A racing quadcopter that crashes weekly needs a cover for its boards, radios and camera, 5,000 a year. From the frame's centre, y aft, and the top of the plate beneath: M3 screws rise 5.5 mm at (±10.6, ±26); board screws at 20 × 20 mm rise 19.5 mm; the largest board is 35 × 42 mm; a USB-C plug, 12.35 × 6.5 mm, enters one side, its centre 10.5 to 14.9 mm up. A camera cradle 19.6 mm wide turns on M2 screws at y = -42, 7.6 mm up, looking 15 to 50 degrees upward. Wire fairings 13.2 mm wide and 7.9 mm high enter diagonally from 26.3 mm out. Radio boards on edge at y = 39.2 and 44.4 reach 16.2 and 13.2 mm and need cooling air; a soft antenna neck, 7.2 × 6.4 mm, leaves at y = 53.5 with a thin antenna wire on each side; a fin is screwed on from inside at y = -11 and -0.5. The plate, whose edge the cover's rim hangs round as far as y = 25, is 2.5 mm thick, begins at y = -31.9 and is 39.6 mm wide at mid-length; behind y = 25 it runs on as a shelf to y = 53.5, and the rim stays above it.

So many attachments on one shell call for a moulding, and PA6 is tough enough for knocks. The general wall is 1.5 mm. The crown stands 25 mm above the plate, which leaves room over the board screws.

Four 6.8 mm bosses hold 5 mm brass inserts for the screws from below. A web ties each boss to the nose or the hood. Around the camera the cheeks thicken to about 2.4 mm, because they are clamped onto the cradle and meet a crash first. The chin's inner faces stop the cradle at its highest tilt.

The core forms the notches for fairings and neck. The neck's notch is 0.2 mm lower than the neck and presses it down. Ribs in the hood end about 0.5 mm above the radio boards, so they cannot climb out, and an inlet ahead of them lets in air.

Only three holes need slides: one in each cheek, and the 15 × 11 mm USB window. The cage is open below, so a hard nose-in crash can still break it.

CAD program (build123d, mm):

```python
"""Canopy. The nose points to -Y. z = 0 is the ground under the skids; the top of the plate beneath, the middle plate, is Z_BAY, z = 16."""

import math
from functools import cache
from build123d import *

ARM_ANGLE = 45
ARM_T = 5.5
MIDDLE_T = 2.5
SKID_H = 8
Z_ARM = SKID_H
Z_MIDDLE = Z_ARM + ARM_T
Z_BAY = Z_MIDDLE + MIDDLE_T
QUADRANTS = [(1, 1), (-1, 1), (-1, -1), (1, -1)]
M2_CLEAR = 2.2
PLAY = 0.2  # round mouldings
CUT_PLAY = 0.3  # to cut edges and the faces of sheet
DRAFT = 2
SHUT_DRAFT = 3  # on walls with notches, where the core shuts on the cavity
CORE_DRAFT = 0.7
MIDDLE_NOSE = 31.9  # the cradle's low stop
SHELF_END = 53.5
BOSS_AT = (10.6, 26)
WALL = 1.5
Z_RIM = Z_MIDDLE + PLAY
Z_ROOF = 41
CROWN_Y, CROWN_R = -3, 90  # the roof's top, and its radius from nose to tail
CROWN_HALF, CROWN_DEPTH = 19, 11.5  # the roof's elliptic section
RAIL = [(16, 30), (16.4, 36), (17.3, 36), (19, 32), (19, 30)]  # (x, z) of the shoulder rails
BEADS_Y, BEAD_L, BEAD_W, BEAD_H = (7.5, 12.5, 17.8), 14.6, 0.6, 0.3
WAIST_PLAN = ([(0, -33), (12.6, -33), (18.4, -27.1), (18.4, 34), (0, 34)], 28)
SPINE_PLAN = ([(0, -27), (11.6, -27), (11.6, 0), (0, 0)], 36)
BROW = [(4.2, -16.9, 39.6), (11.5, -22.9, 36.5), (4.2, -18.9, 37.7)]
FLANK = [(12, -12.5, 39), (27.4, -18, 17), (12.5, -34, 25.6)]  # one plane from the cheek down over the arm root
HAUNCH = [(16.4, 26, 31), (11, 31, 31.8), (18.4, 27.6, 16)]
CHEEK_PLAN = ([(11.3, -12.6), (11.3, -22), (17.5, -22), (18.1, -8.5), (17, -7.3), (11.3, -12.6)], 36)
SKIRT_X, SKIRT_L, SKIRT_TOP, SKIRT_R = 21.9, 26, 23, 3
PLINTH_PLAN = ([(0, -19), (19.3, -19), (19.3, 19), (0, 19)], 25)  # the step above each skirt, which makes room for the speed controller
PLINTH_TOP = [(19.3, 0, 26), (19.3, 1, 26), (18.2, 0, 28.6)]
FLARE_X = 27.3
FLARE_PLAN = ([(14, 1.3), (FLARE_X, 14.5), (FLARE_X, 18.3), (17.4, 26), (14, 26), (14, 1.3)], Z_RIM)
FLARE_GUSSET = [(18.6, 16.6, 28.6), (23.5, 12, 25.4), (19, 9.5, 22.3)]
HOOD_PLAN = ([(0, 20.7), (10.9, 26.9), (10.9, 40.2), (4.2, 52.9), (0, 52.9)], 37)  # draft shortens its top by 1
HOOD_FACETS = [[(0, 20.7, 41), (0, 35.8, 44), (4.2, 35.8, 42.9)],
               [(4.2, 20.7, 39.9), (4.2, 35.8, 42.9), (7.7, 35.8, 41.6)],
               [(7.7, 39.6, 42.4), (7.7, 26, 42.4), (10.6, 26, 38.6)],
               [(10.9, 40.2, 37.4), (4.2, 53.4, 35.8), (8.1, 43.6, 41.2)],
               [(0, 35.8, 44), (5, 35.8, 44), (0, 53.4, 37)]]
BADGE_PLAN = ([(0, 36.6), (4.6, 38.8), (4.6, 49.6), (2.2, 51.4), (0, 51.4)], 40)
BADGE_H = 0.7
BADGE_BEVELS = [[(3.5, 38, 43.9), (3.5, 50, 39.1), (4.6, 38, 43.1)],
                [(0, 50.5, 38.9), (2, 50.5, 38.9), (0, 51.4, 38)],
                [(1.9, 50.5, 38.9), (3.5, 49.3, 39.4), (3.4, 50.5, 38.3)],
                [(0, 37.3, 44.2), (3.5, 39, 43.5), (0, 36.6, 43.9)]]
NOSE_RIDGE_Y, CROWN_RIDGE_Y, HOOD_RIDGE_Y = (-33.6, -21), (9, 19.2), (21, 35.6)  # the bead along the centre line
DIMPLE_Y, DIMPLE, DIMPLE_R, DIMPLE_DEPTH = 44.2, (6, 5), 1, 0.4
INLET_Y, INLET, INLET_FLOOR = 21.5, (10.4, 3.8), 34.6
DECK_PLAN = ([(0, 30), (11.3, 30), (11.3, SHELF_END - 0.4), (0, SHELF_END - 0.4)], Z_BAY)
DECK_TOP = 24.5
SHELF_NOTCH_Y = 25
USB_WINDOW, USB_R, USB_X, USB_Z = (15, 11), 2, -15, 28.7
NOSE_Y, NOSE_TOP, NOSE_R, NOSE_GABLE = -20, 38.6, 55, 12
CAGE_DRAFT = 1
CAGE_X = 12.4
CAGE_PLAN = ([(0, -44.7), (CAGE_X, -44.7), (CAGE_X, -14), (0, -14)], Z_RIM)
JAW_PLAN = ([(0, -49.1), (11, -49.1), (CAGE_X, -47.1), (CAGE_X, -39), (0, -39)], Z_RIM)
CHIN_PLAN = ([(0, -54.3), (10.4, -48.4), (10.4, -40), (0, -40)], Z_RIM)
COLLAR_PLAN = ([(8.4, -44), (8.4, -47), (CAGE_X, -47), (CAGE_X, -41.3), (8.4, -44)], Z_RIM)
COLLAR_H = 0.7
VISOR = [(0, -33.5, 36.9), (5, -33.5, 36.9), (0, -44.5, 29)]
TEMPLE = [(8.4, -33.5, 36.9), (8.4, -44.5, 29), (12.1, -31.8, 34.8)]
JAW = [(8.4, -44.7, 28.8), (2, -49, 20.8), (8.8, -48.9, 26.1)]
BUMPER_PLAN = ([(0, -51.8), (2, -50.7), (2, -48.3), (0, -48.3)], 20)
BUMPER_TOP = [(0, -48.3, 21.4), (2, -48.3, 21.4), (0, -51.8, 19.6)]
LIP_PLAN = [(2.3, -47), (2.3, -50.5), (7.8, -47.2), (7.8, -45), (5, -45)]
LIP = [(2.3, -48.2, 19.8), (7.4, -44.6, 27.2), (3, -49.2, 21.4)]  # the bevel on the window's front edges, which the lens dips into
WINDOW_PLAN = ([(0, -48.2), (2.3, -48.2), (7.4, -44.6), (7.4, -38), (0, -34.3)], 29)
HEADROOM_PLAN = ([(0, -40), (7.2, -40), (7.2, -34), (0, -34)], 33)  # relieves the roof over the camera at its lowest tilt
SEAT_PLAN = ([(0, -21.8), (4.3, -18.2), (4.3, 3.5), (0, 3.5)], Z_ROOF)
SEAT_TAIL_PLAN = ([(0, 0), (2.9, 0), (2.3, 9.2), (0, 9.2)], Z_ROOF)
Z_FIN = Z_ROOF + 0.3
BOSS_D, BOSS_BORE = 6.8, 3.7  # four bosses, cored up to the roof, stand on the middle plate
INSERT_D = 4
INSERT_HOLE_L = 6.5
WEB_AT, WEB = (11, 31.2), (1.3, 5.4)  # ties each boss to the cheek or to the hood
CHIN_INSIDE, CHIN_FLAT = ((7.3, -47.5), 30), 50.3  # a point and the slant of the thick chin's inner faces (the cradle's high stop), and their end
KEEPER_T, KEEPERS = 1, [(0, 32.8), (2.5, 29.7)]  # (x, z) where the rib over each radio pocket begins
PIVOT_Y, PIVOT_Z = -42, 23.6
TILT_MIN = 15
CAGE_INSIDE = 19.6  # between the thick cheeks, which the camera screws draw onto the cradle
SCREW_BOSS_X, SCREW_BOSS_D = 12.7, 3.8
CAMERA_W = 14.3  # takes a 14 mm nano camera with a lens of 12 mm at most
CAMERA_LIFT = 2.6
FIN_SCREWS_Y, FIN_SCREW_CLEAR = (-11, -0.5), 2.4
FAIRING_IN = 26.3
FAIRING_OUT = 43.5
FAIRING_HALF, FAIRING_TOP_HALF, FAIRING_H, FAIRING_SHOULDER = 6.6, 4.9, 10.4, 7.8
NECK_H = 6.4
TAIL_NOTCH_W = 11.8  # in the canopy: the neck, and an antenna wire on each side of it
POCKETS = [(39.2, 16.2), (44.4, 12.4)]
BOTTOM = (Align.CENTER, Align.CENTER, Align.MIN)
TOP = (Align.CENTER, Align.CENTER, Align.MAX)
BLANK = 150  # larger than any moulding


def lean(angle):
    return math.tan(math.radians(angle))


def four(point):
    return [(sx * point[0], sy * point[1]) for sx, sy in QUADRANTS]


def both_sides(half):
    return [*half, *[(-x, y) for x, y in reversed(half) if x]]


def facet(corners):
    """The plane through three corners, facing up."""
    a, b, c = map(Vector, corners)
    normal = (b - a).cross(c - a)
    return Plane(a, z_dir=normal if normal.Z > 0 else -normal)


def aft(corners):
    return [(x, -y, z) for x, y, z in corners]


def mirrored(plane):
    """The same plane on the -X side."""
    (x, y, z), (i, j, k) = plane.origin, plane.z_dir
    return Plane((-x, y, z), z_dir=(-i, j, k))


def level(z):
    return Plane.XY.offset(z)


def faceted(plan, facets, wall=0, draft=DRAFT):
    """A block of the canopy with drafted walls on its plan and facets on top, on both sides. With wall: the room inside it."""
    corners, z = plan
    walls = [Plane((*a, z), z_dir=Vector(b[1] - a[1], a[0] - b[0]).normalized() + Vector(0, 0, lean(draft))) for a, b in zip(corners, corners[1:])]
    with BuildPart() as block:
        with BuildSketch(level(Z_RIM - bool(wall))):
            Rectangle(BLANK, BLANK, align=(Align.MIN, Align.CENTER))
        extrude(amount=Z_ROOF)
        for plane in [*walls, *facets]:
            split(bisect_by=plane.offset(-wall), keep=Keep.BOTTOM)
        mirror(about=Plane.YZ)
    return block.part


def crown(wall=0, rails=False):
    """The smooth roof: its section swung about an axis far below."""
    with BuildPart() as barrel:
        with BuildSketch(Plane.XZ.offset(-CROWN_Y)):
            with Locations((0, Z_ROOF - CROWN_DEPTH)):
                Ellipse(CROWN_HALF - wall, CROWN_DEPTH - wall)
            with Locations((0, Z_ROOF - CROWN_DEPTH - 2)):
                Rectangle(3 * CROWN_HALF, Z_ROOF - CROWN_DEPTH, align=(Align.CENTER, Align.MAX))
            if rails:
                Polygon(*reversed([*RAIL[:-1], (RAIL[-1][0] + 2, Z_RIM), (RAIL[0][0], Z_RIM)]), align=None)
                mirror(about=Plane.YZ)
        revolve(axis=Axis((0, CROWN_Y, Z_ROOF - CROWN_R), (1, 0, 0)))
    return barrel.part


def dome(wall=0):
    with BuildPart() as shape:
        add(faceted(WAIST_PLAN, [facet(BROW), facet(FLANK), facet(HAUNCH)], wall, SHUT_DRAFT))
        add(faceted(SPINE_PLAN, [facet(BROW)], wall))
        add(crown(wall, rails=not wall), mode=Mode.INTERSECT)
    return shape.part


def skirts(wall=0):
    z, top = Z_RIM - bool(wall), SKIRT_TOP - wall
    with BuildPart() as shape:
        with BuildSketch(Plane.XZ) as section:
            Polygon(*both_sides([(SKIRT_X - wall - (h - Z_RIM) * lean(DRAFT), h) for h in (z, top)]), align=None)
            fillet(section.vertices().group_by(Axis.Y)[-1], SKIRT_R - wall)
        extrude(amount=SKIRT_L / 2, both=True)
        add(faceted(PLINTH_PLAN, [facet(PLINTH_TOP), level(RAIL[0][1]), facet(FLANK), facet(aft(FLANK))], wall))
    return shape.part


def flares(wall=0):
    with BuildPart() as shape:
        add(faceted(FLARE_PLAN, [facet(aft(FLANK)), facet(FLARE_GUSSET)], wall, SHUT_DRAFT))
        mirror(about=Plane.XZ)
    return shape.part


def nose(wall=0):
    face = [facet(VISOR), facet(TEMPLE), facet(JAW)]
    with BuildPart() as shape:
        add(faceted(CAGE_PLAN, face[:2], wall, CAGE_DRAFT))
        add(faceted(JAW_PLAN, face, wall, CAGE_DRAFT))
        add(faceted(CHIN_PLAN, face, wall, CAGE_DRAFT))
        for side in (1, -1):
            with Locations(Pos(0, NOSE_Y, NOSE_TOP) * Rot(0, side * NOSE_GABLE, 0) * Pos(0, 0, -NOSE_R)):
                Cylinder(NOSE_R - wall, BLANK, rotation=(0, 90, 0), mode=Mode.INTERSECT)
    return shape.part


def hood(wall=0):
    return faceted(HOOD_PLAN, [facet(f) for f in HOOD_FACETS], wall)


def main_forms(wall=0):
    """The forms that are both outside and, one wall smaller, inside the canopy."""
    return [dome(wall), skirts(wall), flares(wall), nose(wall), hood(wall),
            faceted(DECK_PLAN, [level(DECK_TOP)], wall), faceted(SEAT_PLAN, [level(Z_FIN)], wall)]


def ridge(form, start, end):
    """A bead along the centre line of a form, which is given one bead's height larger."""
    with BuildPart() as bead:
        with Locations((0, (start + end) / 2, Z_ROOF - CROWN_DEPTH)):
            Box(BEAD_W, end - start, Z_ROOF, align=BOTTOM)
        add(form, mode=Mode.INTERSECT)
    return bead.part


@cache
def canopy_skin():
    """The canopy's outside, solid."""
    hood_back = facet(HOOD_FACETS[-1])
    with BuildPart() as beads:
        with Locations(*[(0, y, Z_ROOF - CROWN_DEPTH) for y in BEADS_Y]):
            Box(BEAD_L, BEAD_W, Z_ROOF, align=BOTTOM)
        with Locations((0, sum(CROWN_RIDGE_Y) / 2, Z_ROOF - CROWN_DEPTH)):
            Box(BEAD_W, CROWN_RIDGE_Y[1] - CROWN_RIDGE_Y[0], Z_ROOF, align=BOTTOM)
        add(crown(-BEAD_H), mode=Mode.INTERSECT)
    with BuildPart() as lip:
        with BuildSketch(level(Z_BAY)):
            Polygon(*LIP_PLAN, align=None)
        extrude(amount=Z_ROOF - Z_BAY, taper=-SHUT_DRAFT)
        split(bisect_by=facet(LIP), keep=Keep.TOP)
        mirror(about=Plane.YZ)
    with BuildPart() as skin:
        for form in main_forms():
            add(form)
        with BuildSketch(level(INLET_FLOOR)):
            with Locations((0, INLET_Y)):
                Rectangle(*INLET)
        extrude(amount=Z_ROOF - INLET_FLOOR, taper=-DRAFT, mode=Mode.SUBTRACT)
        add(hood())
        add(beads.part)
        add(ridge(nose(-BEAD_H), *NOSE_RIDGE_Y))
        add(ridge(hood(-BEAD_H), *HOOD_RIDGE_Y))
        add(lip.part, mode=Mode.SUBTRACT)
        add(faceted(CHEEK_PLAN, [facet(FLANK)]))
        add(faceted(COLLAR_PLAN, [facet(VISOR), facet(JAW), facet(TEMPLE).offset(COLLAR_H)], draft=CAGE_DRAFT))
        add(faceted(BUMPER_PLAN, [facet(BUMPER_TOP)]))
        add(faceted(SEAT_TAIL_PLAN, [level(Z_FIN)]))
        add(faceted(BADGE_PLAN, [hood_back.offset(BADGE_H), *map(facet, BADGE_BEVELS)]))
        with Locations(Plane((0, PIVOT_Y, PIVOT_Z), z_dir=(1, 0, 0))):
            Cylinder(SCREW_BOSS_D / 2, 2 * SCREW_BOSS_X)
        dimple_at = hood_back.offset(BADGE_H - DIMPLE_DEPTH).intersect(Axis((0, DIMPLE_Y, 0), (0, 0, 1)))
        with BuildSketch(Plane(dimple_at, (1, 0, 0), hood_back.z_dir)):
            RectangleRounded(*DIMPLE, DIMPLE_R)
        extrude(amount=2 * DIMPLE_DEPTH, taper=-35, mode=Mode.SUBTRACT)
    return skin.part


def pivot_pins():
    """The camera screws' holes."""
    with BuildPart() as pins:
        with Locations(Plane((SCREW_BOSS_X, PIVOT_Y, PIVOT_Z), z_dir=(1, 0, 0))):
            Cylinder(M2_CLEAR / 2, SCREW_BOSS_X - CAGE_INSIDE / 2 + PLAY, align=TOP)
        mirror(about=Plane.YZ)
    return pins.part


def usb_window():
    with BuildPart() as window:
        with BuildSketch(Plane.YZ.offset(USB_X)):
            with Locations((0, USB_Z)):
                RectangleRounded(*USB_WINDOW, USB_R)
        extrude(amount=-SKIRT_X / 2, taper=-1)
    return window.part


def tilted(angle):
    """Where the cradle stands when the camera looks up by angle."""
    return Pos(0, PIVOT_Y, PIVOT_Z) * Rot(-angle, 0, 0)


def chin_inside():
    """The inner face of the chin's +X half, facing forward."""
    (x, y), slant = CHIN_INSIDE
    return Plane((x, y, Z_BAY), z_dir=Vector(0, -1, lean(CORE_DRAFT)).rotate(Axis.Z, slant))


def nose_lining():
    """What thickens the cheeks and the chin, which meet a crash first. The cheeks end just ahead of the middle plate."""
    with BuildPart() as camera_bay:
        with BuildSketch(level(Z_RIM - 1)):
            with Locations((0, -CHIN_FLAT)):
                Rectangle(CAGE_INSIDE + 2 * (PIVOT_Z - Z_RIM + 1) * lean(CORE_DRAFT), CHIN_FLAT, align=(Align.CENTER, Align.MIN))
        extrude(amount=Z_ROOF, taper=CORE_DRAFT)
        for plane in (chin_inside(), mirrored(chin_inside())):
            split(bisect_by=plane, keep=Keep.BOTTOM)
    with BuildPart() as lining:
        with BuildSketch(level(Z_RIM - 1)):
            with Locations((0, -MIDDLE_NOSE - CUT_PLAY)):
                Rectangle(3 * CAGE_X, MIDDLE_NOSE, align=(Align.CENTER, Align.MAX))
        extrude(amount=Z_ROOF - Z_RIM, taper=-CORE_DRAFT)
        add(camera_bay.part, mode=Mode.SUBTRACT)
    return lining.part


@cache
def canopy_bosses():
    """The four bosses with their webs, before the roof trims them."""
    height = Z_ROOF - Z_BAY
    with BuildPart() as bosses:
        with BuildSketch(level(Z_BAY + PLAY)):
            with Locations(*four(WEB_AT)):
                Rectangle(*WEB)
        extrude(amount=height, taper=-CORE_DRAFT)
        with Locations(*[(x, y, Z_BAY) for x, y in four(BOSS_AT)]):
            Cone(BOSS_D / 2, BOSS_D / 2 + height * lean(CORE_DRAFT), height, align=BOTTOM)
            Cone(BOSS_BORE / 2, BOSS_BORE / 2 - height * lean(CORE_DRAFT), height, align=BOTTOM, mode=Mode.SUBTRACT)
            Cylinder(INSERT_D / 2, INSERT_HOLE_L, align=BOTTOM, mode=Mode.SUBTRACT)
    return bosses.part


def keepers():
    """The ribs across the hood that keep the radio boards in their pockets. The video antenna's coax passes through the rear one."""
    with BuildPart() as ribs:
        for (y, _), (x, z) in zip(POCKETS, KEEPERS):
            with BuildSketch(level(z)):
                with Locations((x, y)):
                    Rectangle(CAGE_X, KEEPER_T, align=(Align.MIN, Align.CENTER))
                mirror(about=Plane.YZ)
            extrude(amount=Z_ROOF - Z_BAY, dir=(0, 0, 1), taper=-CORE_DRAFT)
    return ribs.part


@cache
def canopy_room():
    """All that is open from below: the bay less its bosses and ribs, the notches in the rim, the window and the inlet."""
    with BuildPart() as inlet:
        with BuildSketch(level(INLET_FLOOR - INLET[1])):
            with Locations((0, INLET_Y)):
                Rectangle(*INLET)
        extrude(amount=Z_ROOF - INLET_FLOOR + INLET[1], taper=CORE_DRAFT)
        add(faceted((HOOD_PLAN[0], Z_ROOF), [], -PLAY, -CORE_DRAFT), mode=Mode.SUBTRACT)
    with BuildPart() as shelf_notch:
        with Locations((0, SHELF_NOTCH_Y, Z_BAY + PLAY)):
            Box(2 * SKIRT_X, BLANK, Z_BAY, align=(Align.CENTER, Align.MIN, Align.MAX))
        add(canopy_bosses(), mode=Mode.SUBTRACT)
    with BuildPart() as room:
        for form in main_forms(WALL):
            add(form)
        add(inlet.part)
        for solid in (nose_lining(), canopy_bosses(), keepers()):
            add(solid, mode=Mode.SUBTRACT)
        add(faceted(WINDOW_PLAN, [], draft=CORE_DRAFT))
        add(faceted(HEADROOM_PLAN, [Plane(tilted(TILT_MIN) * Pos(0, 0, CAMERA_LIFT + CAMERA_W / 2 + PLAY))], draft=CORE_DRAFT))
        with Locations(*[(0, y, Z_ROOF) for y in FIN_SCREWS_Y]):
            Cylinder(FIN_SCREW_CLEAR / 2, 4 * WALL)
        # Notches for the fairings, the shelf, and the tail fitting's neck with an antenna wire on each side
        for k in range(4):
            with BuildSketch(Plane.YZ.rotated((0, 0, ARM_ANGLE + 90 * k)).offset(FAIRING_IN - PLAY)):
                Polygon(*both_sides([(FAIRING_HALF + 2 * PLAY, Z_RIM - 1), (FAIRING_HALF + PLAY, Z_RIM + FAIRING_SHOULDER),
                                     (FAIRING_TOP_HALF + PLAY, Z_RIM + FAIRING_H)]), align=None)
            extrude(amount=FAIRING_OUT - FAIRING_IN)
        add(shelf_notch.part)
        with BuildSketch(Plane.XZ.offset(-SHELF_END)):
            Polygon(*both_sides([(TAIL_NOTCH_W / 2 + 2 * PLAY, Z_BAY), (TAIL_NOTCH_W / 2, Z_BAY + NECK_H - PLAY)]), align=None)
        extrude(amount=2 * WALL, both=True)
    return room.part


with BuildPart() as canopy:
    add(canopy_skin())
    add(canopy_room(), mode=Mode.SUBTRACT)
    add(pivot_pins(), mode=Mode.SUBTRACT)
    add(usb_window(), mode=Mode.SUBTRACT)

result = canopy.part
```
